A small robot's nose carries its bumper, two switches and three light sensors. Measure x rearward from the wheel axis, z from the floor. The frame stands on a plate at z 51.5 that begins at x −75, with M3 threads at x −60, y ±11.5 and 2.8 mm peg holes at x −70, y ±11.5; a mast begins at x −45. Two bumper bars hang on a 4 mm rod at x −95.5, z 92, centred on y ±42, with 10.6 mm free between each bar's knuckles. They lean 27° forward and must stop after swinging back 5.5°. A return spring, 4 mm across, and a microswitch with holes 9.5 mm apart act behind each bar, 18 mm below the rod. The sensors stand at x −82.5, y 0 and ±60, z 104, each on two 2.5 mm pegs 9.5 mm apart. A strut 15 mm square hangs from the frame, raked 30° forward and glued on two 2.5 mm pegs 13.4 mm apart on its diagonal, the rear one toward y 0, its top centred on x −84.8, y 22.5, z 80.3; it backs the right bar, at y 42, when that bends. The robot follows a kit of 15 mm blocks that join by lugs in keyhole grooves. A shove of 50 N, 85 mm down the bars, can put 75 N on one of them. Ten a year.

One printed PA12 piece makes post, beam, eyes and stops, so the foot's is the only joint in the shove's way. The beam is 135 mm long and 15 mm square, enough for the outer sensors.

The 50 N, square to the bars, passes 58 mm from the foot's front edge, and the screws sit 15 mm behind that edge: 50 x 58 / 15 / 2 = 97 N each. The foot is 28 x 31 x 5 mm, ends short of the mast and is located by two pegs.

The eyes are 10 mm wide and reamed in line to 4.1 mm. Behind each bar an arm 8 mm wide and at least 12 mm deep carries spring and switch. Its pad meets the bar 28 to 34 mm below the rod, so the switch is spared. One bar's 75 N becomes 75 x 85 / 34 = 187 N there. At the spring's hole, 16 mm higher, the arm is 15 mm deep and sees about 19 MPa, which printed PA12 holds.

The part in build123d (millimetres):

```python
"""Nose frame."""

import functools
import math
from build123d import *

GRID = 15
HALF = GRID / 2
EDGE = 0.4  # chamfer on every block
GROOVE_D = 4
GROOVE_MOUTH = 3
GROOVE_DEPTH = 2.75  # face to the centre of the round
PEG_D, PEG_L, PEG_PLAY = 2.5, 3, 0.3
PEG_SLOT = 0.5  # one hole of each pair is this much longer than wide
CORNER = HALF - GROOVE_DEPTH  # middle of the land between two grooves
PEGS = [(CORNER, CORNER), (-CORNER, -CORNER)]
ANGLE = 30  # of the angle block
ANGLE_R = 17.5  # its apex to the middle of a face
LEAD_IN = 0.3  # at the mouths of the bores
ROD_RUN_D = 4.1
SMALL_PILOT = 1.7
ADJUSTER_L = 6
TYRE_BORE, TYRE_CORD = 56, 3  # an O-ring in the rim
AXLE_Z = TYRE_BORE / 2 + TYRE_CORD
PLATE_L = 180
PLATE_T = 2 * GROOVE_DEPTH
PLATE_FRONT = -75
PLATE_Z = AXLE_Z + GRID
DECK_Z = PLATE_Z + PLATE_T
SLOT_X = [PLATE_FRONT + HALF + GRID * k for k in range(PLATE_L // GRID)]
POST_X = SLOT_X[0]
BEAM_X, BEAM_Z = POST_X - GRID, DECK_Z + 3 * GRID  # middle of the nose beam
BEAM_L, NOSE_SENSOR_Y = 9 * GRID, 4 * GRID
FOOT_L = 28
FOOT_W = 31
FOOT_T = 5
FOOT_SCREW_Y = 11.5
FOOT_HOLE = 3.6  # for M3, ISO 273 coarse
FOOT_SCREWS = [(POST_X + HALF, side * FOOT_SCREW_Y) for side in (-1, 1)]
FOOT_PEGS = [(POST_X - 2.5, side * FOOT_SCREW_Y) for side in (-1, 1)]
HINGE = Vector(-95.5, 0, 92)
SLANT = 27  # of the bars, from upright
BAR_Y = 42
BAR_T = 5
BAR_BACK = 1
EYE_D = 9
TONGUE_W = 10
BUMPER_TRAVEL = 5.5  # degrees: the switch levers end midway between tripping and their own stop
STRUT_Y = 22.5
ARM_W, ARM_FACE, ARM_BACK, ARM_PAD = 8, 5, 17, (28, 34)  # behind the line of the rods and down from the hinge
SWITCH_DOWN = 18
SWITCH_T = 6.4
SWITCH_PITCH = 9.5
SWITCH_FREE = 11
SPRING_L = 11
SPRING_SEAT_D, SPRING_SEAT_DEPTH, SPRING_Y = 4.8, 1.5, (SWITCH_T + ARM_W) / 2
SENSOR_PEGS = [(0, side * CORNER) for side in (-1, 1)]  # they aim a sensor within 2 degrees on the beam
LOW = (Align.CENTER, Align.CENTER, Align.MIN)
HIGH = (Align.CENTER, Align.CENTER, Align.MAX)
X, Y, Z = Vector(1, 0, 0), Vector(0, 1, 0), Vector(0, 0, 1)
DOWN_BAR, BEHIND_BAR = -Z.rotate(Axis.Y, SLANT), X.rotate(Axis.Y, SLANT)
DOWN_STRUT, BEHIND_STRUT = -Z.rotate(Axis.Y, ANGLE), X.rotate(Axis.Y, ANGLE)
ANGLE_FOOT = (BEHIND_STRUT - X) * ANGLE_R  # an angle block's lower face, from its upper one


def at(origin, z=Z, x=None):
    """The place whose z and x axes point these ways."""
    return Plane(origin, x_dir=x if x is not None else Y if abs(Vector(z).Y) < 0.5 else X, z_dir=z).location


def on_bumper(behind, down):
    return HINGE + BEHIND_BAR * behind + DOWN_BAR * down


def side_view(*points):
    return [(p.X, p.Z) for p in points]


def keyhole(d, neck):
    with BuildSketch(Plane.XZ) as section:
        with Locations((0, -GROOVE_DEPTH)):
            Circle(d / 2)
        Rectangle(neck, GROOVE_DEPTH, align=(Align.CENTER, Align.MAX))
    return section.sketch


@functools.cache
def groove(length, through=False):
    """The room of a groove along y under z = 0; a through slot opens on both faces of a plate."""
    with BuildPart() as room:
        extrude(keyhole(GROOVE_D, GROOVE_MOUTH), length / 2, both=True)
        if through:
            Box(GROOVE_MOUTH, length, PLATE_T, align=HIGH)
    return room.part


@functools.cache
def peg():
    """Hangs under z = 0."""
    with BuildPart() as pin:
        Cylinder(PEG_D / 2, PEG_L, align=HIGH)
        chamfer(pin.edges().sort_by(Axis.Z)[0], EDGE)
    return pin.part


def peg_holes(pair):
    """The room of two pegs under z = 0: a slot that points at a round hole. The hole locates the piece, and the slot aims it."""
    slot, hole = [Vector(spot) for spot in pair]
    d, way = PEG_D + PEG_PLAY, hole - slot
    with BuildPart() as room:
        with BuildSketch(Plane.XY.offset(-LEAD_IN)) as section:
            with Locations(slot):
                SlotCenterToCenter(PEG_SLOT, d, rotation=math.degrees(math.atan2(way.Y, way.X)))
            with Locations(hole):
                Circle(d / 2)
        extrude(amount=LEAD_IN - PEG_L - 0.5)
        extrude(section.sketch, LEAD_IN, taper=-45)
    return room.part


def wedge():
    """An angle block under z = 0."""
    with BuildPart() as piece:
        with BuildSketch(Plane.XZ):
            Polygon(*side_view(X * HALF, -X * HALF, ANGLE_FOOT - BEHIND_STRUT * HALF, ANGLE_FOOT + BEHIND_STRUT * HALF), align=None)
        extrude(amount=HALF, both=True)
        chamfer(piece.edges(), EDGE)
    return piece.part


def bore(d, length, lead=LEAD_IN):
    """The room of a hole from z = 0 up, with a lead-in at both ends."""
    with BuildPart() as room:
        with BuildSketch(Plane.XZ):
            Polygon((0, 0), (d / 2 + lead, 0), (d / 2, lead), (d / 2, length - lead), (d / 2 + lead, length), (0, length), align=None)
        revolve(axis=Axis.Z)
    return room.part


STRUT_AT = Vector(BEAM_X, STRUT_Y, BEAM_Z - HALF)
STRUT = at(STRUT_AT + ANGLE_FOOT, DOWN_STRUT, BEHIND_STRUT)
STRIKER_TIP = BAR_BACK - BAR_T + ADJUSTER_L
SWITCH_AT = on_bumper(STRIKER_TIP + SWITCH_FREE, SWITCH_DOWN)
SWITCH_SCREWS = [SWITCH_AT + DOWN_BAR * (side * SWITCH_PITCH / 2) for side in (-1, 1)]
ARM_Y = BAR_Y - SPRING_Y
SPRING_AT = on_bumper(BAR_BACK - SPRING_SEAT_DEPTH, SWITCH_DOWN)

# Post, beam, hinge eyes and stop arms are one piece in place of a row of blocks, as no sintered lug bears a push on the bumper
front, back, under = BEAM_X - HALF, BEAM_X + HALF, BEAM_Z - HALF
pad = [HINGE + (BEHIND_BAR * BAR_BACK + DOWN_BAR * down).rotate(Axis.Y, -BUMPER_TRAVEL) for down in ARM_PAD]
arm = [on_bumper(ARM_FACE, 8), on_bumper(ARM_FACE, ARM_PAD[0] - 2), *pad, on_bumper(ARM_BACK, ARM_PAD[1] - 2)]
with BuildPart() as nose:
    with Locations((BEAM_X, 0, BEAM_Z)):
        Box(GRID, BEAM_L, GRID)
        chamfer(nose.edges(), EDGE)
        with Locations(at(-X * HALF, -X, Z)):
            add(groove(BEAM_L), mode=Mode.SUBTRACT)
        with Locations(*[(0, side * NOSE_SENSOR_Y / 2, HALF) for side in (-1, 1)]):  # between the sensors' seats
            add(groove(NOSE_SENSOR_Y - GRID), mode=Mode.SUBTRACT)
        with Locations(*[(0, k * NOSE_SENSOR_Y, HALF) for k in (-1, 0, 1)]):
            add(peg_holes(SENSOR_PEGS), mode=Mode.SUBTRACT)
    with BuildSketch(Plane.XZ):  # post
        Polygon((back, DECK_Z), (back + GRID, DECK_Z), (back + GRID, under), (back - EDGE, BEAM_Z + 5), (front + EDGE, under + EDGE), (front + EDGE, under), (back, under - GRID), align=None)
    extrude(amount=HALF, both=True)
    with Locations(*[at((POST_X, side * HALF, under - GRID), Y * side) for side in (-1, 1)]):
        add(groove(2 * GRID - 5), mode=Mode.SUBTRACT)
    with Locations((PLATE_FRONT, 0, DECK_Z)):
        Box(FOOT_L, FOOT_W, FOOT_T, align=(Align.MIN, Align.CENTER, Align.MIN))
    with Locations(*[(x, y, DECK_Z) for x, y in FOOT_SCREWS]):
        Cylinder(FOOT_HOLE / 2, FOOT_T, align=LOW, mode=Mode.SUBTRACT)
    with Locations(*[(x, y, DECK_Z) for x, y in FOOT_PEGS]):
        add(peg())
    with Locations(STRUT_AT):
        add(wedge())
    with Locations(STRUT):
        add(peg_holes(PEGS), mode=Mode.SUBTRACT)
    for side in (-1, 1):
        with BuildSketch(Plane.XZ.offset(-side * BAR_Y)):  # hinge eye
            with Locations(*side_view(HINGE)):
                Circle(EYE_D / 2)
            Polygon((front + 5, under + EDGE), (front + 5, BEAM_Z + 5), (front - 2, BEAM_Z + 5), (HINGE.X - 3, HINGE.Z + 3), (HINGE.X, under + EDGE), align=None)
        extrude(amount=TONGUE_W / 2, both=True)
        with BuildSketch(Plane.XZ.offset(-side * ARM_Y)):  # the arm carries switch and spring, and its pad stops the bar
            Polygon((back, under + 1), (front, under + 1), *side_view(*arm), (back, under - 8), align=None)
        extrude(amount=ARM_W / 2, both=True)
        with Locations(at(HINGE + Y * (side * BAR_Y - TONGUE_W / 2), Y)):
            add(bore(ROD_RUN_D, TONGUE_W), mode=Mode.SUBTRACT)
        with Locations(*[at(screw + Y * (side * ARM_Y), Y) for screw in SWITCH_SCREWS]):
            Cylinder(SMALL_PILOT / 2, ARM_W, mode=Mode.SUBTRACT)
        with Locations(at(SPRING_AT + Y * (side * ARM_Y), BEHIND_BAR)):
            Cylinder(SPRING_SEAT_D / 2, SPRING_L, align=LOW, mode=Mode.SUBTRACT)

result = nose.part
```
